One of the two long side members of a block-built toy tank. It carries the wheel axles and ties motor, floor and walls together. Positions are from its front end, heights from its base.

- Cross axles, 4.7 mm over the tips, turn in it at 4, 28 and 84 mm, all 5.8 mm up.
- Two snap pins of the motor unit enter at 20 and 36 mm on the same row. Pin holes are 4.9 mm, with a 6.2 × 0.8 mm recess at each face.
- Bricks press onto its top at 4, 12, 76 and 84 mm; plates press on from below at 4, 12 and 84 mm. Studs are 4.8 mm across and 1.8 mm high.
- Grid pitch is 8 mm and brick height 9.6 mm. Children reuse the piece in other models.
- A jammed track pulls up to 8 N along it at the front axle.
- 200,000 a year, for indoor play.

The loads are small. What matters is the grid, and a grip that children can make and undo. I use ABS, injection moulded, because it holds size and springs a little at the studs.

The places needed all fall on one 8 mm row, so I make a brick eleven studs long with a hole at every stud. That gives other models a free choice too. Side cores form the holes and their recesses.

Underneath, the seats are 2.1 mm deep. Ribs 0.8 mm wide on 1.1 mm walls grip each stud by 0.09 mm; thin walls take up that interference where a solid seat would not. The small posts between studs only locate.

Between neighbouring holes 3.1 mm of plastic would remain. A 1.4 mm round core from below leaves walls of about 0.9 mm, but only at mid-width: towards each side face a lump about 3 mm thick stays, which cools slowly and can sink. Before the mould is made, a round core 1 mm across and equally high must be added on each side of this one, 2.2 mm from mid-width. That leaves 1.2 mm to the side face and about 1 mm to the holes and to the middle core. These cores just pass the 3.2 mm posts, which a slot across the brick would cut in two. The studs are hollow to avoid such lumps. The outside has 0.6 degrees of draft, widest at the base.

The part in FreeCAD (millimetres):

```python
"""Rail, along x. Its place on the grid runs from x = -44 at the front end to x = 44; z = 0 is the base."""

import math
import FreeCAD as App
import Part
from FreeCAD import Vector

UNIT = 8
GAP = 0.1  # each piece stands this far inside its place on the grid
WIDTH = UNIT - 2 * GAP
BRICK = 9.6
STUD_D, STUD_H, STUD_BORE = 4.8, 1.8, 3
GRIP = 0.09
SEAT, SEAT_DEPTH, SEAT_WALL, SEAT_RIB = STUD_D - GRIP, 2.1, 1.1, 0.8
HOLE_D, HOLE_UP = 4.9, 5.8
RECESS_D, RECESS = 6.2, 0.8
LEAD_IN = 0.3
DRAFT = 0.6
LONG = 11
WALL = 1.5


def row(count):
    """The x positions of a centred row on the grid."""
    return [(k - (count - 1) / 2) * UNIT for k in range(count)]


def pin_hole():
    """The room of a standard pin hole along z, with the collar's recess at both ends."""
    room = Part.makeCylinder(HOLE_D / 2, WIDTH, Vector(0, 0, -WIDTH / 2))
    recesses = []
    for end in (1, -1):
        recesses.append(Part.makeCone(RECESS_D / 2, RECESS_D / 2 + GAP / 2, 2 * RECESS,
                                      Vector(0, 0, end * (WIDTH / 2 - RECESS)), Vector(0, 0, end)))
    return room.multiFuse(recesses).removeSplitter()


def stud():
    part = Part.makeCylinder(STUD_D / 2, STUD_H)
    rim = [e for e in part.Edges if e.CenterOfMass.z > STUD_H - 0.01]
    part = part.makeChamfer(LEAD_IN, rim)
    return part.cut(Part.makeCylinder(STUD_BORE / 2, STUD_H - LEAD_IN, Vector(0, 0, LEAD_IN)))


def stud_seats(long):
    """The underside of a brick or plate: each stud is gripped by ribs on the thin walls; posts only locate it."""
    length = long * UNIT - 2 * (GAP + SEAT_WALL)
    width = UNIT - 2 * (GAP + SEAT_WALL)
    pocket = Part.makeBox(length, width, SEAT_DEPTH, Vector(-length / 2, -width / 2, 0))

    ribs = []
    for x in row(long):
        for y in (-SEAT / 2 - 1.5 * SEAT_WALL, SEAT / 2 - SEAT_WALL / 2):
            ribs.append(Part.makeBox(SEAT_RIB, 2 * SEAT_WALL, SEAT_DEPTH, Vector(x - SEAT_RIB / 2, y, 0)))
    end = ((long - 1) * UNIT + SEAT + SEAT_WALL) / 2
    for x in (-end, end):
        ribs.append(Part.makeBox(2 * SEAT_WALL, SEAT_RIB, SEAT_DEPTH, Vector(x - SEAT_WALL, -SEAT_RIB / 2, 0)))
    studs = [Part.makeCylinder(SEAT / 2, SEAT_DEPTH, Vector(x, 0, 0)) for x in row(long)]
    ribs = [rib.cut(studs) for rib in ribs]

    posts = [Part.makeCylinder((UNIT - STUD_D) / 2, SEAT_DEPTH, Vector(x, 0, 0)) for x in row(long - 1)]
    return pocket.cut(ribs + posts)


long = LONG
holes = LONG

seats, knob = stud_seats(long), stud()
hole = pin_hole().rotated(Vector(0, 0, 0), Vector(1, 0, 0), 90)
slope = math.tan(math.radians(DRAFT))

# the wedge narrows along y, then is turned upright
x1, y1 = long * UNIT / 2 - GAP, WIDTH / 2
x2, y2 = x1 - BRICK * slope, y1 - BRICK * slope
part = Part.makeWedge(-x1, 0, -y1, -y2, -x2, x1, BRICK, y1, y2, x2)
part = part.rotated(Vector(0, 0, 0), Vector(1, 0, 0), 90)
part = part.cut(seats)

# cores between the holes thin the plastic at mid-width
core_h = BRICK - WALL
cores = [Part.makeCone(0.7, 0.7 - core_h * slope, core_h, Vector(x, 0, 0)) for x in row(holes - 1)]
part = part.cut(cores)

part = part.cut([hole.translated(Vector(x, 0, HOLE_UP)) for x in row(holes)])
part = part.multiFuse([knob.translated(Vector(x, 0, BRICK)) for x in row(long)])

result = part.removeSplitter()
Part.show(result)
```
